This lid closes the space beside a gantry mill's left wall, just behind the front panel, and must cover at least 570 mm outwards and 660 mm back. Measured from the side of the rail-cover channel and from the front face, it rests on the panel's top, which is 150 mm deep, ends 559 mm out and has M6 nuts 59 and 489 mm out, 115 mm back, and on two M6 spacers at the same height, 256 and 366 mm out, 650 mm back. A motor cover with its floor tray sweeps over it, out to 352 mm and from 420 mm back, with its underside 27 mm above those supports, and 25 mm must stay free for fingers; we need 20 a year, and fitters take it off by hand.

The finger gap sets the thickness: with 27.1 mm available, the sheet can be about 2 mm at most. I use 1.9 mm DC01, which leaves 25.2 mm, and put all stiffening underneath.

The lid is 636 x 700 mm and weighs under 7 kg. The outer and rear edges have 16 mm lips folded down, which stiffen the free edges and blunt them. The front edge lies on the panel as far as 559 mm out, and the inner edge runs 3 mm from the channel, so both stay flat. The last 80 mm of the front edge stand past the panel as bare sheet, where a sharp edge could cut a passer-by: the whole front edge and the front end of the outer lip are therefore rounded to at least 0.5 mm radius when the lid is deburred.

Three 7.5 mm holes allow for position errors between panel and spacers. The spacer 256 mm out sits under the sweeping cover and takes no screw. A button head there would cut the gap to 22 mm and miss the finger gap by 3 mm. A countersunk M6 head is 3.3 mm deep and can't sink flush into 1.9 mm sheet that lies on a spacer. So the lid just rests on this spacer, three screws hold it elsewhere, and the gap stays 25.2 mm.

CAD program (FreeCAD, mm):

```python
"""Service lid. x = 0 is its mid-width, 321 mm out from the channel's side, and -x points outwards; y = 0 is the front face, and z = 0 the underside, on the supports."""

import FreeCAD as App
import Part
from FreeCAD import Vector
import math

SHEET = 1.9  # sheet gauge
BEND_R = {SHEET: 2}  # inside bend radii
LOOSE = {6: 7.5, 8: 10}  # screw holes in guards
WALL_X = 1660
TOP_BEAM = (304.8, 203.2)
WALL_FACE = -TOP_BEAM[0] / 2
BRACKET_SCREWS = (285, 395)
LID_W, LID_D, LID_X = 636, 700, -2162
LID_SCREWS, LID_SCREW_Y, LID_BRACKET_Y = (-2330, -1900), 115, 650
LID_EDGE_R = 0.5  # the front edge stands past the panel, where people walk by
LIP = 16


def folded(corner, inward, width, depth, gauge):
    """The section of a folded sheet: from its outer top corner, it runs inward by the width and down by the depth."""
    radius = BEND_R[gauge]
    bend = radius + gauge

    def at(u, z):
        return corner + inward * u + Vector(0, 0, z)

    def arc(r, start, end):
        middle = bend - r * math.sqrt(0.5)
        return Part.Arc(start, at(middle, -middle), end).toShape()

    def line(a, b):
        return Part.LineSegment(a, b).toShape()

    outer = [at(0, -depth), at(0, -bend), at(bend, 0), at(width, 0)]
    inner = [at(width, -gauge), at(bend, -gauge), at(gauge, -bend), at(gauge, -depth)]
    return Part.Face(Part.Wire([
        line(outer[0], outer[1]),
        arc(bend, outer[1], outer[2]),
        line(outer[2], outer[3]),
        line(outer[3], inner[0]),
        line(inner[0], inner[1]),
        arc(radius, inner[1], inner[2]),
        line(inner[2], inner[3]),
        line(inner[3], outer[0]),
    ]))


# the panel with its outer lip, then the lip along the back
bend = BEND_R[SHEET] + SHEET
panel = folded(Vector(-LID_W / 2, 0, SHEET), Vector(1, 0, 0), LID_W, LIP, SHEET)
panel = panel.extrude(Vector(0, LID_D - bend, 0))
back = folded(Vector(-LID_W / 2 + bend, LID_D, SHEET), Vector(0, -1, 0), 2 * bend, LIP, SHEET)
back = back.extrude(Vector(LID_W - bend, 0, 0))
lid = panel.fuse(back).removeSplitter()

on_bracket = [(WALL_FACE - WALL_X - x - LID_X, LID_BRACKET_Y) for x in BRACKET_SCREWS[1:]]  # a head on the inner spacer would cut the finger gap
for x, y in on_bracket + [(x - LID_X, LID_SCREW_Y) for x in LID_SCREWS]:
    lid = lid.cut(Part.makeCylinder(LOOSE[6] / 2, SHEET + 2, Vector(x, y, -1)))

front = [e for e in lid.Edges if abs(e.CenterOfMass.y) < 1e-4]
lid = lid.makeFillet(LID_EDGE_R, front)  # the front edge, with the end of the outer lip

result = lid
Part.show(result)
```
